Heights are above the drive housing's foot.
- Drives a valve's travelling nut up and down and cannot itself travel.
- Nut: Tr 12 × 3 left-hand, 20 mm long. Its underside moves from 41.5 mm (shut) to 92.3 mm (open).
- Bearings: a bronze bush with a 12.1 mm bore from 112.3 to 122.3 mm, and a bronze thrust washer, 18 mm across, with its underside at 132.5 mm. The housing is 19 mm wide between them.
- Crank shaft: 9.95 mm diameter, entering from above down to 124.5 mm, with a 4 mm cross pin at 128.5 mm.
- End stop: a ring with an M8 thread below the nut, whose top is set to 41.5 ±1.5 mm.
- Worst load: 11 Nm and 5.5 kN together.
- Greased, in air. 600 a year.

Bush and washer leave 10.2 mm between them. A collar 17.5 mm across and 10 mm high fills that space with 0.2 mm of play, and takes thrust both ways.

The thread runs down to 43 mm, where an M8 tail 12 mm long takes the end stop. Both threads end in relief grooves, so the tool runs out cleanly and the journal stays whole. The 8.4 mm groove is the weakest place for the drive: 5.5 kN gives 99 MPa and 11 Nm gives 95 MPa in shear, 190 MPa together. At the tail's 6.2 mm groove, 5.5 kN gives 182 MPa. The nut also rubs on the end stop, about 7 mm from the axis: with a greased friction of 0.12 that is 4.6 Nm, or 98 MPa in shear, and 250 MPa together. 42CrMo4 carries both with a wide margin.

The crank shaft sits in a 10 mm socket bored 8.5 mm into the collar, so the joint adds no height. Journal and thread are turned against the tailstock, because the piece is slender. The socket is bored afterwards, and the part is blackened.

CAD program (FreeCAD, mm):

```python
"""Spindle. Tr 12 x 3 left hand, so that clockwise shuts; the lead of 5 degrees locks itself.
z = 0 is the collar's underside, 122.5 above the housing's foot."""

import FreeCAD as App
import Part
from FreeCAD import Vector
from math import acos, atan2, cos, degrees, hypot, radians, sin, sqrt

FLANGE_D = 202.5
AXIS = FLANGE_D / 2
STEM_X = 25
BOSS_H = 147
TRAVEL = 169
OVERRUN = 9
LUG_X = -24
LUG_Z = 93
PIVOT = (56, AXIS + 264)
LEVER_L = 132
KNEE_L = 40
KNEE_ANGLE = 25
LINK_L = 60
STEM_LINK_L = 22
CROSS_D = 4
THREAD_D = 12
NUT_LOW = 20
JOURNAL_L, SOCKET_DEPTH, SPINDLE_RELIEF = 10.5, 8.5, (8.4, 5)
TAIL_D, TAIL_L, TAIL_RELIEF = 8, 12, (6.2, 2.5)
END_STOP_SET = 1.5
SHAFT_D = 10
COLLAR_D = 17.5
COLLAR_H = 10
COLLAR_PIN = 6
THRUST_H = 2
LINER_L = 8.5
LINER_RIM = 1.5
GLAND_L = 9
GLAND_NOSE = 3.5
END_PLAY = 0.2
COLLAR_Z = BOSS_H - GLAND_L - GLAND_NOSE - THRUST_H - COLLAR_H
LINER_Z = COLLAR_Z - END_PLAY - LINER_RIM


def linkage(lift):
    """The lever's droop, its knee and tip, and the height of the stem's pin, with the carriage so far above its locked place."""
    dx, dz = PIVOT[0] - LUG_X, PIVOT[1] - (AXIS + LUG_Z + lift)
    reach = hypot(dx, dz)
    droop = atan2(dz, dx) - acos((LEVER_L**2 + reach**2 - LINK_L**2) / (2 * LEVER_L * reach))
    knee, tip = [(PIVOT[0] - r * cos(a), PIVOT[1] - r * sin(a)) for r, a in ((KNEE_L, droop - radians(KNEE_ANGLE)), (LEVER_L, droop))]
    return degrees(droop), knee, tip, knee[1] + sqrt(STEM_LINK_L**2 - (knee[0] - STEM_X) ** 2)


STEM_SHUT = linkage(0)[3]
STROKE = round(linkage(TRAVEL + OVERRUN)[3] - STEM_SHUT, 1)
NUT_SHUT = LINER_Z - LINER_L - NUT_LOW - STROKE
SPINDLE_L = round(COLLAR_Z - NUT_SHUT - END_STOP_SET, 1)


def turned(*profile):
    """A solid of revolution about Z from (radius, z) corners."""
    points = [Vector(r, 0, z) for r, z in profile]
    face = Part.Face(Part.makePolygon(points + points[:1]))
    return face.revolve(Vector(0, 0, 0), Vector(0, 0, 1), 360)


def relief(root, width):
    """The room of a thread's relief groove, down from z = 0."""
    return turned((root / 2, 0), (root / 2, -width), (root, -width), (root, 0))


spindle = turned(
    (0, -SPINDLE_L - TAIL_L),
    (TAIL_D / 2 - 0.8, -SPINDLE_L - TAIL_L),
    (TAIL_D / 2, -SPINDLE_L - TAIL_L + 0.8),
    (TAIL_D / 2, -SPINDLE_L),  # M8 for the end stop
    (THREAD_D / 2 - 0.5, -SPINDLE_L),
    (THREAD_D / 2, -SPINDLE_L + 0.5),
    (THREAD_D / 2, 0),
    (COLLAR_D / 2, 0),
    (COLLAR_D / 2, COLLAR_H),
    (0, COLLAR_H),
)
spindle = spindle.cut(relief(*TAIL_RELIEF).translated(Vector(0, 0, -SPINDLE_L)))
spindle = spindle.cut(relief(*SPINDLE_RELIEF).translated(Vector(0, 0, -JOURNAL_L)))
spindle = spindle.cut(Part.makeCylinder(SHAFT_D / 2, SOCKET_DEPTH, Vector(0, 0, COLLAR_H - SOCKET_DEPTH)))
spindle = spindle.cut(Part.makeCylinder(CROSS_D / 2, 2 * COLLAR_D, Vector(-COLLAR_D, 0, COLLAR_PIN), Vector(1, 0, 0)))

result = spindle.removeSplitter()
Part.show(result)
```
